A toothed slewing ring sits between the frame and the head of a grapple, and stones must not reach its teeth. This job is the front half of the guard; a rear half meets it along the line through the slew axis.

The frame's deck is the datum. It is 12 mm thick, can be tapped, and reaches 127 mm to each side and 135 mm forward of the axis, with corners of 22 mm radius. The teeth are 240 mm across and lie 8 to 33 mm above the deck. Above them the ring narrows to 214 mm. The head turns over all this, its underside 46 mm up.

The guard stays still on the deck while ring and head turn. It must come off forwards with the head in place. Expect thrown grit, mud and washing. We need 120 a year.

The space is low and closed above, so the guard has to slide in from the front as a shallow folded box. It is laser cut from 2 mm DC01, which folds on a 2 mm inside radius, and zinc plated after folding. The corner seams are left unwelded.

The top stands 43 mm above the deck, 3 mm below the turning head. Its opening is 220 mm across: 3 mm clear of the ring's neck all round, and 10 mm inside the tooth tips. The side walls stand 4 mm off the tooth tips.

The two front corners are cut off at 45 degrees. That leaves free deck outside them, where a foot 30 mm wide is folded outward from each angled wall. The foot takes one M8 screw in a 10 mm hole, which makes up for the scatter of several folds. The walls end 0.5 mm above the deck, so the feet alone set the height.

CAD program (CadQuery, mm):

```python
"""Front guard."""

import math
import cadquery as cq

GUARD_T = 2
GUARD_H = 43
GUARD_HALF = 126
GUARD_FRONT = 130
GUARD_CORNER = 60
GUARD_HOLE = 220
GUARD_SEAM = 1  # between its halves, which slide out from under the head
SHEET_HOLE_D = 10  # M8, with room for the folds' scatter
FOOT_W, FOOT_L, FOOT_SHIFT, FOOT_BOLT, FOOT_RELIEF, GUARD_LIFT = 30, 23, 10, 14, 2, 0.5


def polar(radius, angle, about=(0, 0)):
    return about[0] + radius * math.cos(math.radians(angle)), about[1] + radius * math.sin(math.radians(angle))


def guard_sides(deep):
    """The five sides of a half guard, anticlockwise: where its bend starts and ends, the angle it faces, and its foot's shift along it (None: no foot)."""
    half, end = GUARD_HALF - 2 * GUARD_T, deep - 2 * GUARD_T
    right = [(half, GUARD_SEAM / 2), (half, end - GUARD_CORNER), (half - GUARD_CORNER, end)]
    corners = right + [(-x, y) for x, y in reversed(right)]
    return [(corners[k], corners[k + 1], 45 * k, shift) for k, shift in enumerate((None, FOOT_SHIFT, None, -FOOT_SHIFT, None))]


def foot_middle(start, end, facing, shift):
    return polar(shift, facing + 90, ((start[0] + end[0]) / 2, (start[1] + end[1]) / 2))


def guard_holes(deep):
    return [polar(2 * GUARD_T + FOOT_BOLT, side[2], foot_middle(*side)) for side in guard_sides(deep) if side[3]]


STANDING = (True, True, False)


def fold(plane, t, leg):
    """Section of sheet that leaves the plane's origin along +X, under y = 0, and turns down on an inside radius of t to end at y = -leg."""
    return (
        cq.Workplane(plane)
        .moveTo(0, 0)
        .threePointArc(polar(2 * t, 45, (0, -2 * t)), (2 * t, -2 * t))
        .lineTo(2 * t, -leg)
        .lineTo(t, -leg)
        .lineTo(t, -2 * t)
        .threePointArc(polar(t, 45, (0, -2 * t)), (0, -t))
        .close()
    )


def across(point, z, angle):
    """The upright plane through a point whose X looks along that angle."""
    return cq.Plane((*point, z), (*polar(1, angle), 0), (*polar(1, angle - 90), 0))


def foot_plane(point, t, angle):
    """Where a wall that was folded down at this point turns outward again, to lie on z = 0."""
    return cq.Plane((*polar(t, angle, point), 2 * t), (0, 0, -1), (*polar(1, angle + 90), 0))


def guard_top(deep, t):
    sides = guard_sides(deep)
    base = cq.Workplane("XY", origin=(0, 0, GUARD_H - t))
    hole = base.circle(GUARD_HOLE / 2).extrude(t)
    return base.polyline([side[0] for side in sides] + [sides[-1][1]]).close().extrude(t).cut(hole)


deep = GUARD_FRONT

t = GUARD_T
guard = guard_top(deep, t)
for start, end, angle, shift in guard_sides(deep):
    guard = guard.union(fold(across(end, GUARD_H, angle), t, GUARD_H - GUARD_LIFT).extrude(math.dist(start, end)))
    if shift:
        middle = foot_middle(start, end, angle, shift)
        floor = cq.Plane((*middle, 0), (*polar(1, angle), 0), (0, 0, 1))
        relief = cq.Workplane(floor).box(6 * t, FOOT_W + 2 * FOOT_RELIEF, 3 * t, centered=STANDING)
        neck = cq.Workplane(floor).workplane(offset=2 * t).center(1.5 * t, 0).box(t, FOOT_W, t, centered=STANDING)
        foot = fold(foot_plane(middle, t, angle), t, FOOT_L + t).extrude(FOOT_W / 2, both=True)
        guard = guard.cut(relief).union(neck).union(foot)

holes = cq.Workplane("XY").pushPoints(guard_holes(deep)).circle(SHEET_HOLE_D / 2).extrude(GUARD_H)
result = guard.cut(holes)
```
